- Ornamental left hand of a toy robot: a fist in front, and a tail that lies back along the outside of the forearm. It carries nothing.
- Datum: the wrist bar, 3.1 mm in diameter, in a slot 3.1 mm wide. The slot is open in front and ends 4.5 mm behind the bar.
- The hand is pushed on from outboard by a child, with 30 N at most, and must hold its angle by friction.
- The forearm's outer face is 2.1 mm outboard at the bar, 4.1 mm at 7.4 mm back and 5.3 mm from 15.4 mm back. A groove 1.3 mm wide runs along the middle of this face from 6.6 to 12.5 mm back, with its floor 3.6 mm outboard. The forearm's front end is 5 mm ahead of the bar. The hand normally stands splayed out by 21°.
- A cap ends the tail. In the hand's own axes its rim is 17.9 mm back and 3.7 mm outboard, with a ribbed socket for a 3.5 mm peg, 6.8 mm deep.
- 200,000 a year.

A C-clip lets a child fit the hand without tools and holds its angle. It sits in a 2.8 mm blade, which leaves 0.15 mm on each side of the slot. The seat is 3.01 mm and the throat 2.9 mm. Slits 1.2 mm wide behind and beside the seat turn its jaws into springs. A second seat of the same size lies 6.8 mm farther forward. The fist stiffens its front jaw, so only the rear one springs, and a bar needs about twice the force there. The wrist can't use this seat: the fist begins 1.7 mm ahead of it, and the forearm reaches 5 mm ahead of its bar.

ABS suits the bending jaws. The mould parts in the hand's middle plane, so blade, fist and peg all release without a slide. The body tapers from 8.8 mm thick at the front toward the tail, and a pocket 6 mm deep from one face keeps it from being a solid lump.

The 3.5 mm peg is 6.6 mm long, 0.2 mm short of the cap's floor, so the cap closes on its rim. The gate is on this peg, where the cap hides it.

CAD program (CadQuery, mm):

```python
"""Left hand."""

import math
import cadquery as cq

DRAFT = 1.0
LEAD = 0.3  # lead-in chamfer
GRIP = 0.09  # a clip's seat is this much under its bar
FAR = 30  # a cut that runs out of the piece ends here
BARB = 0.2  # a clip's throat is this much under its bar, so that it snaps on with 8 to 23 N where both jaws spring
SLIT_W = 1.2  # a slit behind a clip's seat gives its jaws their spring length
BAR_D = 3.1  # clip bars and pegs
HAND = [(3.2, -8, 0.5), (7.4, -10.6, 1), (10.4, -8.6, 1.5), (10.6, 1.8, 10), (8.6, 11, 10), (6.5, 15.6, 2), (6, 17.9, 0.5), (1.4, 17.9, 0.5), (2.2, 11, 5), (3.2, 3, 5)]
HAND_SIDE = [(-14, -4.4), (2, -4.4, 10), (19, -2.2), (19, 2.2), (2, 4.4, 10), (-14, 4.4)]  # y, z
HAND_HOLLOW_TOP, HAND_HOLLOW = 1.6, [(5, -7.2), (8.7, -7.6), (8.8, 1.6), (6.9, 10.6), (5.2, 15), (3.4, 15), (4, 10.6), (5, 3)]
HAND_BLADE, HAND_BLADE_T = [(4, 6), (1.8, 5.1), (0.8, 4.4), (0.8, 2.8), (-2.9, 2.8, 0.4), (-2.9, -9.4), (4, -9.4)], 2.8
HAND_CLIP_PITCH, HAND_SLIT_END = 6.8, 2.5
HAND_STEP, HAND_STEP_Z = [(3, 1.6), (5.2, 8.2, 1), (3.5, 12.6), (0, 12.6), (0, 6.2)], 2.7
HAND_SPUR, HAND_SPUR_T = [(2.6, 9), (1, 10.8, 0.3), (2.4, 13.4)], 1.0
FIST, FIST_H = [(-3.2, -8.5, 0.4), (-3, -10.2, 0.4), (1.8, -13, 0.8), (6.9, -10.6, 0.4), (6.2, -8.4, 0.4), (3, -8.4), (1.2, -9.8), (-0.6, -8.5)], 4.6
KNUCKLE_Y, KNUCKLE_W, KNUCKLE_DEEP = -3.4, 2.8, 1.1
HAND_RIB_X, HAND_RIB_D, HAND_RIB_Y = 10.3, 3.0, (-7.4, 1.6)
CAP_AT = (3.7, 17.9)
CAP_PEG_D = 3.5
CAP_PEG_L = 6.6


def oblong(x0, x1, y0, y1):
    return [(x0, y0), (x1, y0), (x1, y1), (x0, y1)]


def section(points, z=0, inset=0):
    """The outline as a wire at height z, moved inward by inset, with its corners rounded."""
    spots = [cq.Vector(p[0], p[1], z) for p in points]
    ways = [(b - a).normalized() for a, b in zip(spots, spots[1:] + spots[:1])]
    hand = math.copysign(1, sum(a.cross(b).z for a, b in zip(spots, spots[1:] + spots[:1])))
    arcs = []
    for k, point in enumerate(points):
        come, go = ways[k - 1], ways[k]
        corner = spots[k] + cq.Vector(0, 0, hand).cross(come + go) * (inset / (1 + come.dot(go)))
        turn = math.atan2(come.cross(go).z, come.dot(go))
        radius = max(point[2] - inset * math.copysign(1, hand * turn), 0.15) if point[2:] and point[2] and abs(turn) > 1e-3 else 0
        run = radius * math.tan(abs(turn) / 2)
        arcs.append((corner - come * run, come, corner + go * run))
    edges = []
    for (start, way, end), (onward, _, _) in zip(arcs, arcs[1:] + arcs[:1]):
        if (end - start).Length > 1e-6:
            edges.append(cq.Edge.makeTangentArc(start, way, end))
        if (onward - end).Length > 1e-6:
            edges.append(cq.Edge.makeLine(end, onward))
    return cq.Wire.assembleEdges(edges)


def taper(height, draft=DRAFT):
    return abs(height) * math.tan(math.radians(draft))


def tiered(points, tiers):
    """A ruled loft through the tiers."""
    return cq.Workplane(obj=cq.Solid.makeLoft([section(points, z, inset) for z, inset in tiers], True))


def pad(points, z0, z1, draft=DRAFT):
    """A drafted extrusion that narrows from z0 to z1."""
    return tiered(points, [(z0, 0), (z1, taper(z1 - z0, draft))])


def double_pad(points, z0, parting, z1, edge):
    """An extrusion that narrows both ways from the parting."""
    low, high = taper(parting - z0), taper(z1 - parting)
    return tiered(points, [(z0, low + edge), (z0 + edge, low), (parting, 0), (z1 - edge, high), (z1, high + edge)])


def plate(points, z0, z1, plane="XY"):
    """A straight extrusion, for low walls and side profiles."""
    frame = cq.Plane.named(plane)
    outline = section(points, z0).moved(frame.location)
    return cq.Workplane(frame).add(outline).toPending().extrude(z1 - z0)


def clip(at, d, z0, z1, reach=2.6, barb=BARB):
    """The seat of a C-clip that grips a bar of diameter d and opens toward -x."""
    throat, neck = (d - barb) / 2, d * 0.4
    way = [(0, -throat), (neck, -throat), (reach + 0.2, -d / 2 - 0.15), (reach + 3, -d / 2 - 0.15), (reach + 3, d / 2 + 0.15), (reach + 0.2, d / 2 + 0.15), (neck, throat), (0, throat)]
    mouth = plate([(at[0] - x, at[1] - y) for x, y in way], z0, z1)
    seat = cq.Workplane("XY", origin=(at[0], at[1], z0)).circle((d - GRIP) / 2).extrude(z1 - z0)
    return mouth.union(seat)


def make_left_hand():
    top, blade = HAND_SIDE[-1][1], HAND_BLADE_T / 2
    hand = double_pad(HAND, -top, 0, top, edge=0.8).intersect(plate(HAND_SIDE, -FAR, FAR, "YZ"))
    for way in (1, -1):
        knuckle = oblong(0, FAR, KNUCKLE_Y - KNUCKLE_W / 2, KNUCKLE_Y + KNUCKLE_W / 2)
        hand = hand.cut(pad(knuckle, way * (top + 0.1), way * (top - KNUCKLE_DEEP), draft=10))
    hand = (
        hand.cut(pad(HAND_HOLLOW, -top - 0.1, HAND_HOLLOW_TOP))
        .cut(plate(HAND_STEP, HAND_STEP_Z, top))
        .union(plate(HAND_SPUR, -HAND_SPUR_T / 2, HAND_SPUR_T / 2))
        .union(plate(HAND_BLADE, -blade, blade))
    )
    for y in (0, -HAND_CLIP_PITCH):
        hand = hand.cut(clip((0, y), BAR_D, -blade, blade))
    slits = (
        cq.Workplane("XY")
        .pushPoints([((HAND_SLIT_END - FAR) / 2, k * HAND_CLIP_PITCH / 2) for k in (1, 0, -1, -2)])
        .slot2D(HAND_SLIT_END + FAR + SLIT_W, SLIT_W)
        .extrude(blade, both=True)
    )
    hand = hand.cut(slits).union(double_pad(FIST, -FIST_H, 0, FIST_H, edge=0.4))

    r = HAND_RIB_D / 2
    profile = [(0, HAND_RIB_Y[0] - r), (0.2, HAND_RIB_Y[0] - r), (r, HAND_RIB_Y[0], 1.5), (r, HAND_RIB_Y[1] - r, 3), (0.2, HAND_RIB_Y[1] + 2 * r), (0, HAND_RIB_Y[1] + 2 * r)]
    rib = (
        cq.Workplane("XY")
        .add(section(profile))
        .toPending()
        .revolve(360, (0, 0, 0), (0, 1, 0))
        .translate((HAND_RIB_X, 0, 0))
    )
    peg = (
        cq.Workplane("ZX", origin=(CAP_AT[0], CAP_AT[1] - 1, 0))
        .circle(CAP_PEG_D / 2)
        .extrude(CAP_PEG_L + 1)
        .faces(">Y")
        .chamfer(LEAD)
    )
    return hand.union(rib).union(peg)


result = make_left_hand()
```
